The rim of a small robot's wheel carries a rubber tyre without glue and passes on up to 0.45 N m in both directions, with 7.4 N of weight. Take the wheel's middle plane as datum. A brass coupling enters from the inboard side, with a 12 mm hexagon that starts 0.5 mm and ends 6.5 mm outboard of the plane; inboard of that, set screws sweep a radius of 11 mm. An M4 x 6 screw with a 7.6 mm head, put in from outside, has 4.3 mm of thread in the coupling. The tyre is 26 mm wide. Its two beads lie 8.1 to 11.3 mm either side of the plane, are 47.2 mm inside when free, and must be stretched about 4% to grip. Indoor use; 4,000 a year.

At 4,000 a year a mould pays, and ABS is tough and takes colour, here yellow.

Two grooves of 49.2 mm diameter stretch the 47.2 mm beads by 4%. Ribs and lips of 52.4 mm on either side keep the beads from walking off. The grooves are undercuts, so two slides form them. Cavity and core meet 1 mm outboard of the middle plane, at the back of the spokes, and the bore widens from there both ways for release.

Inboard of the spokes the rim is empty, which leaves room for the set screws. Ten arched spokes taper from 1.7 to 1.2 mm in thickness, which is also their draft, with a 1 mm fillet at the hub.

The hexagon seat is 12.24 mm across flats with a lead-in, and its floor is 2 mm thick. The M4 x 6 screw thus reaches 4 mm into the coupling. Its head sits in a cup in the hub.

The part in build123d (millimetres):

```python
"""Rim."""

import math
from build123d import *

DRAFT = 0.6  # degrees, on moulded walls
WHEEL_W = 26
TRACK = 182
RIM_R, RIM_BORE_R = 26.2, 22.7
BEAD_R, BEAD_FROM, BEAD_TO, BEAD_RIB = 24.6, 8, 11.4, 1.4
SPOKES, SPOKE_PHASE, SPOKE_ROOT, SPOKE_EDGE, SPOKE_FILLET, HUB_FILLET = 10, 28, 1.7, 1.2, 0.3, 1
SPOKE_BACK = 1  # from the wheel's middle plane
HUB_TOP, HUB_R, HUB_CUP_R = 11.8, 7.8, 6.3
HEX_AF, HEX_PLAY, HUB_FLOOR = 12, 0.24, 2  # the 12 mm hexagon seat of hobby wheels
COUPLING_L = 20
COUPLING_FROM = 6
FACE_X = 71.5
WHEEL_OUT = TRACK / 2 - FACE_X
HUB_SEAT = COUPLING_FROM + COUPLING_L - WHEEL_OUT
CUT = Mode.SUBTRACT
ON_FLOOR = (Align.CENTER, Align.CENTER, Align.MIN)


def section(*points, plane=Plane.XZ):
    """A closed outline of straight lines."""
    return plane * Face(Wire.make_polygon(points))


half, root_r = WHEEL_W / 2, HUB_R + 0.7
seat = [(BEAD_R, BEAD_FROM - BEAD_RIB), (RIM_R, BEAD_FROM - BEAD_RIB + 0.2), (RIM_R, BEAD_FROM - 0.2), (BEAD_R, BEAD_FROM), (BEAD_R, BEAD_TO),
        (RIM_R, BEAD_TO + 0.2), (RIM_R, half - 0.3), (RIM_R - 0.3, half), (BEAD_R + 0.3, half), (BEAD_R - 0.2, half - 0.6), (RIM_BORE_R + 0.25, half - 0.6)]
with BuildPart() as spoke:
    with BuildSketch(Plane.XZ):
        with BuildLine():
            ThreePointArc((HUB_R - 0.6, HUB_TOP - 0.2), (15, half + 0.3), (RIM_BORE_R + 0.7, half - 1.1))
            Polyline((RIM_BORE_R + 0.7, half - 1.1), (RIM_BORE_R + 0.7, SPOKE_BACK), (HUB_R - 0.6, SPOKE_BACK), (HUB_R - 0.6, HUB_TOP - 0.2))
        make_face()
    extrude(amount=SPOKE_ROOT, both=True)
    extrude(section((-SPOKE_ROOT / 2, SPOKE_BACK), (SPOKE_ROOT / 2, SPOKE_BACK), (SPOKE_EDGE / 2, half + 1), (-SPOKE_EDGE / 2, half + 1), plane=Plane.YZ),
            amount=RIM_R, dir=(1, 0, 0), mode=Mode.INTERSECT)
with BuildPart() as rim:
    revolve(section(*seat, (RIM_BORE_R, SPOKE_BACK), *[(r, -z) for r, z in seat[::-1]]), Axis.Z)
    revolve(section((2.15, SPOKE_BACK), (root_r, SPOKE_BACK), (HUB_R, HUB_TOP), (HUB_CUP_R, HUB_TOP), (HUB_CUP_R - 0.2, HUB_SEAT + HUB_FLOOR),
                    (2.15, HUB_SEAT + HUB_FLOOR)), Axis.Z)
    with PolarLocations(0, SPOKES, SPOKE_PHASE):
        add(spoke.part)
    with BuildSketch(Plane.XY.offset(SPOKE_BACK)):
        RegularPolygon((HEX_AF + HEX_PLAY) / 2, 6, major_radius=False)
    extrude(amount=HUB_SEAT - SPOKE_BACK, taper=DRAFT, mode=CUT)
    with Locations((0, 0, SPOKE_BACK)):
        Cone(HEX_AF / 2 + 1.1, HEX_AF / 2, 0.8, align=ON_FLOOR, mode=CUT)
    for near, far, radius in ((2 * HUB_R, RIM_R, SPOKE_FILLET), (0, 2 * HUB_R, HUB_FILLET)):
        roots = rim.edges().filter_by(GeomType.HYPERBOLA).filter_by(lambda edge: edge.bounding_box().size.Z > HUB_TOP / 2)
        fillet(roots.filter_by(lambda edge: near < math.hypot(edge.center().X, edge.center().Y) < far), radius)

result = rim.part
```
